A cord reel sits on the outside of a 1 mm nylon cuff, and this part clamps the cuff against it from the arm's side. Positions count from the reel's axis, with y round the arm. Two M3 screws come down through the reel's ears at x = ±20.2, y = 17.5, and reach about 4 mm past the cuff. The reel has M3 threads facing the arm at x = ±17.5, y = -7.4. A user may press down with 20 N on the crank's handle, 76 mm from the axis. A soft liner will cover the part, but the forearm presses on it, so it should be thin and have nothing sticking out. Sweat reaches it. The yearly need is 30.

The arm's side must stay flat, so no screw may end or stand proud there. The two ear screws come from outside into threaded inserts in this plate. The other two go the opposite way, with countersunk heads sunk into it.

An insert is 4 mm long, and this sets the thickness at 4 mm. The outline follows the four screws, 48.4 x 32.9 mm with a waist between the pairs, and all corners are rounded by 2.5 mm.

A press on the handle tips the reel with 20 x 76 = 1520 N mm. The two pairs of screws are 24.9 mm apart, so a pair sees about 61 N. PETG carries that easily and doesn't mind sweat. It prints flat on the face that clamps the cuff.

The model, in build123d:

```python
"""Backing plate. : it clamps the cuff under the reel."""

from build123d import *

CUT = Mode.SUBTRACT
M3_CLEAR = 3.4
M3_SINK = 6.9
INSERT_D = 4
LEAD_IN = 0.4
EARS = [(-20.2, 17.5), (20.2, 17.5)]
REEL_SCREWS = [(-17.5, -7.4), (17.5, -7.4)]
BACKING_T = 4
FLIP = Rot(180, 0, 0)


def bore(d, depth, lead=LEAD_IN):
    """The room of a hole that goes down from z = 0, with a lead-in at its mouth."""
    with BuildPart(mode=Mode.PRIVATE) as hole:
        with BuildSketch(Plane.XZ):
            Polygon((0, 0), (0, -depth), (d / 2, -depth), (d / 2, -lead), (d / 2 + lead, 0), align=None)
        revolve(axis=Axis.Z)
    return hole.part


def backing_outline(over=0):
    with BuildSketch(mode=Mode.PRIVATE) as plan:
        (far_x, far_y), (near_x, near_y) = EARS[1], REEL_SCREWS[1]
        outline = [(near_x + 4.5, near_y - 4.4), (near_x + 4.5, near_y + 3), (near_x - 1, 3), (far_x + 4, far_y - 3), (far_x + 4, far_y + 3.6)]
        corners = Polygon(*outline, *[(-x, y) for x, y in outline[::-1]], align=None)
        fillet(corners.vertices(), 2.5)
        if over:
            offset(amount=over)
    return plan.sketch


with BuildPart() as plate:
    extrude(backing_outline(), -BACKING_T)
    chamfer(plate.edges().group_by(Axis.Z)[0], 0.6)
    with Locations(*EARS):
        add(bore(INSERT_D, BACKING_T, 0.2), mode=CUT)
    with Locations(*[Pos(x, y, -BACKING_T) * FLIP for x, y in REEL_SCREWS]):
        add(bore(M3_CLEAR, BACKING_T, (M3_SINK - M3_CLEAR) / 2), mode=CUT)

result = plate.part
```
